- Job: closes the spanner window over the track tensioner of a brush mower, and comes off each time the track is tightened.
- It sits on the flat outer face of a 5 mm side plate. Positions in mm from the ground under the sprocket axle, y forward, z up.
- Window corners: (296, 200), (326, 160), (372, 160), (372, 223), (312, 236).
- Tapped M5 holes in the plate: (502, 188), (399, 165), (292, 232).
- An M8 bolt head, 5.3 high, stands on the plate at (384, 186) and has to be covered or cleared.
- Nothing, screw heads included, may pass the track's edge, 15 outside the plate's face.
- Lashing eyes stand at y = 211 and less, and from y = 738.
- Brush and stones scrape along it; mud and water get behind it.
- Quantity: 150 a year.

A flat lid would foul the bolt head, so this is a shallow raised cover. Its top stands 10 mm off the plate, which leaves 4.7 mm over the head. With 2 mm of sheet and a button head of 2.75 mm the total is 14.75 mm, just inside the track's edge.

All five sides are folded down at 45°, so that brush slides over them instead of catching. The folds also stiffen the top. They stop short of each other at the corners, which saves welding and lets water out.

The outline is a long wedge, because it has to take in both the window and the far screw at y = 502. DC01 folds easily, and nothing loads the cover but scraping. The three holes are 5.5 mm. Each screw needs a 10 mm spacer under it, or tightening would dent the top.

The model, in CadQuery:

```python
"""Left hatch."""

import math
import cadquery as cq

X = cq.Vector(1, 0, 0)
BEND_R = {1: 1, 1.5: 1.5, 2: 2.5, 3: 4, 4: 5, 5: 6, 6: 8}  # inside radius for each sheet thickness
CLEAR = {3: 3.4, 4: 4.5, 5: 5.5, 6: 6.6, 8: 9, 10: 11, 12: 13.5, 16: 17.5}  # clearance holes
HATCH = [(572, 148), (585, 183), (282, 255), (255, 243), (322, 150)]  # top face of the raised cover over the tensioner
HATCH_T, HATCH_RISE, HATCH_SCREWS = 2, 10, [(502, 188), (399, 165), (292, 232)]
INSET = 1.5  # from each corner to the end of a flange


def flange(a, b, back):
    """The flange on the edge from a to b, sloping outwards at 45 degrees, with its bend."""
    edge = (b - a).normalized()
    radius = BEND_R[HATCH_T]

    def on_bend(r, angle):
        return (-back + r * math.sin(math.radians(angle)), -radius + r * math.cos(math.radians(angle)))

    outer = radius + HATCH_T
    lean = HATCH_T / math.sqrt(2)
    return (
        cq.Workplane(cq.Plane(origin=b - edge * INSET, xDir=edge.cross(X), normal=edge * -1))
        .moveTo(*on_bend(radius, 0))
        .lineTo(*on_bend(outer, 0))
        .threePointArc(on_bend(outer, 22.5), on_bend(outer, 45))
        .lineTo(HATCH_RISE + lean, -HATCH_RISE + lean)
        .lineTo(HATCH_RISE, -HATCH_RISE)
        .lineTo(*on_bend(radius, 45))
        .threePointArc(on_bend(radius, 22.5), on_bend(radius, 0))
        .close()
        .extrude((b - a).Length - 2 * INSET)
    )


def make_right_hatch():
    top = [cq.Vector(HATCH_RISE, y, z) for y, z in HATCH]
    back = BEND_R[HATCH_T] * math.tan(math.radians(45) / 2)  # from the sharp edge to the start of the bend
    part = (
        cq.Workplane("YZ", origin=(HATCH_RISE, 0, 0))
        .polyline(HATCH)
        .close()
        .offset2D(-back, "intersection")
        .extrude(HATCH_T)
    )
    screws = (
        cq.Workplane("YZ", origin=(HATCH_RISE - HATCH_T, 0, 0))
        .pushPoints(HATCH_SCREWS)
        .circle(CLEAR[5] / 2)
        .extrude(3 * HATCH_T)
    )
    part = part.cut(screws)
    for a, b in zip(top, [*top[1:], top[0]]):
        part = part.union(flange(a, b, back))
    return part


result = make_right_hatch().mirror("YZ")
```
